A spraying drone's flow meter, 150 g with four hoses attached, has to be carried on the flat front wall of a blow-moulded HDPE tank. The wall is only 3 mm thick and must not be pierced. The meter's back stays 9 mm from the wall. It has two 3.4 mm holes, 44 mm apart on a vertical line, each with a 3 mm floor under the screw's head. Expect 3 g landings, hose tugs, and pesticide running down the wall. One goes on each drone, 20,000 a year.

Screws cannot go into the tank, so the seat is welded on, and that settles the material: HDPE, like the tank. It is moulded with a flat base of 26 x 60 mm and 2.5 mm thick, which gives the hot plate some 1,500 mm² to join; 150 g at 3 g is under 5 N, so hose tugs govern. Two posts of 7.5 mm stand 9 mm high at 44 mm pitch and hold the meter off the wall. Their 2.3 mm bores take 2.9 mm tapping screws. A 9.5 mm screw through the meter's 3 mm floor enters by 6.5 mm; the bore is 7.5 mm deep and closed, with 1.5 mm left beneath it, so the screw never reaches the tank. Everything draws one way out of a simple mould.

The part in CadQuery (millimetres):

```python
"""Meter seat. The origin is on the tank's wall, midway between the screws; Y is up the wall and Z points out of it."""

import cadquery as cq

DRAFT = 1
SIDES = (1, -1)  # upper, lower
METER_SEAT = 9
METER_SCREWS = 22

screws = [(0, s * METER_SCREWS) for s in SIDES]

outline = cq.Sketch().rect(26, 2 * METER_SCREWS + 16).vertices().fillet(6)
part = cq.Workplane("XY").placeSketch(outline).extrude(2.5, taper=2)

posts = (
    cq.Workplane("XY", origin=(0, 0, 1))
    .pushPoints(screws)
    .circle(7.5 / 2)
    .extrude(METER_SEAT - 1, taper=DRAFT)
)
part = part.union(posts)

cored = (
    cq.Workplane("XY", origin=(0, 0, METER_SEAT))
    .pushPoints(screws)
    .circle(2.3 / 2)
    .extrude(1.5 - METER_SEAT, taper=0.6)
)
part = part.cut(cored)

result = part
```
